- One sheet of a servo motor's stator: 260 make a stack 130 mm long, so 1,040,000 a year.
- It carries the field of an eight-pole rotor, 103 mm across, that needs 1 mm of air all round. Peak field in the gap is 0.81 T, at up to 200 Hz.
- Three phases of four coils; each coil side has a slot to itself, with 11 turns of 4.5 mm² plus a 0.25 mm liner and a wedge. Coils are laid by hand from the bore.
- Outside, an aluminium frame bored 158 mm H7 is shrunk on. It outgrows the steel by 0.0018 mm a kelvin and must still grip at 105 °C.
- The sheets are joined to each other before winding, with nothing standing proud of the outside.
- The rotor's sheets, 96 mm across, are of the same steel, and strip cost matters.

Twelve coils with two sides each call for 24 slots. At a million sheets a year a progressive die is the only sensible way, in 0.5 mm M400-50A. The 105 mm bore gives the 1 mm gap, and its slug is large enough to become a rotor sheet.

Teeth are parallel and 6.6 mm wide: 0.81 T over a 13.7 mm slot pitch makes 1.7 T in each. The yoke behind the slots is 11 mm and carries about 1.0 T. Each slot has some 125 mm² behind its tips for 49.5 mm² of copper, so there is room for liner, wedge and hand winding. The mouth is 2.5 mm wide.

The outside is 158.25 mm. Of that 0.25 mm interference, the widest bore takes 0.04 mm and heating to 105 °C takes 0.15 mm, so about 0.06 mm is left. Four half-round grooves, 3 mm across, keep the weld beads below the surface that is ground in the stack. Each lies behind a tooth, where the yoke is backed by steel.

The part in build123d (millimetres):

```python
"""Stator lamination."""

import math
from build123d import *

SHEET = 0.5
STATOR_D, STATOR_BORE = 158, 105
STATOR_SHRINK = 0.25  # the frame outgrows the stack by 0.0018 a kelvin: in the widest H7 bore 0.06 is left at 105 C, and it holds to 135 C
SLOTS, TOOTH_W, SLOT_MOUTH, SLOT_CORNER = 24, 6.6, 2.5, 2
TOOTH_TIP_R = 53.5
WEDGE_R = 54.7
SLOT_FLOOR_R = 68
WELD_GROOVES, WELD_GROOVE_D, WELD_GROOVE_ANGLE = 4, 3, 45


def outline(corners, plane=Plane.XY):
    """A face through corners (u, v) or (u, v, radius)."""
    with BuildSketch(plane) as face:
        with BuildLine():
            Polyline([c[:2] for c in corners], close=True)
        make_face()
        for u, v, *radius in corners:
            if radius:
                fillet(face.vertices().sort_by_distance((u, v, 0))[0], radius[0])
    return face.sketch


def slot_half_width(radius, inset=0.0):
    """Half the slot's width between its parallel teeth."""
    half_pitch = math.radians(180 / SLOTS)
    return radius * math.tan(half_pitch) - (TOOTH_W / 2 + inset) / math.cos(half_pitch)


def mirrored(corners):
    return [*corners, *((u, -v, *radius) for u, v, *radius in reversed(corners))]


SLOT = mirrored([(STATOR_BORE / 2 - 1, SLOT_MOUTH / 2), (TOOTH_TIP_R, SLOT_MOUTH / 2), (WEDGE_R, slot_half_width(WEDGE_R)), (SLOT_FLOOR_R, slot_half_width(SLOT_FLOOR_R), SLOT_CORNER)])
SLOT_ANGLES = [(k + 0.5) * 360 / SLOTS for k in range(SLOTS)]

with BuildPart() as lamination:
    with BuildSketch():
        Circle((STATOR_D + STATOR_SHRINK) / 2)
        Circle(STATOR_BORE / 2, mode=Mode.SUBTRACT)
        with PolarLocations(0, SLOTS, SLOT_ANGLES[0]):
            add(outline(SLOT), mode=Mode.SUBTRACT)
        with PolarLocations(STATOR_D / 2, WELD_GROOVES, WELD_GROOVE_ANGLE):
            Circle(WELD_GROOVE_D / 2, mode=Mode.SUBTRACT)
    extrude(amount=SHEET)

result = lamination.part
```
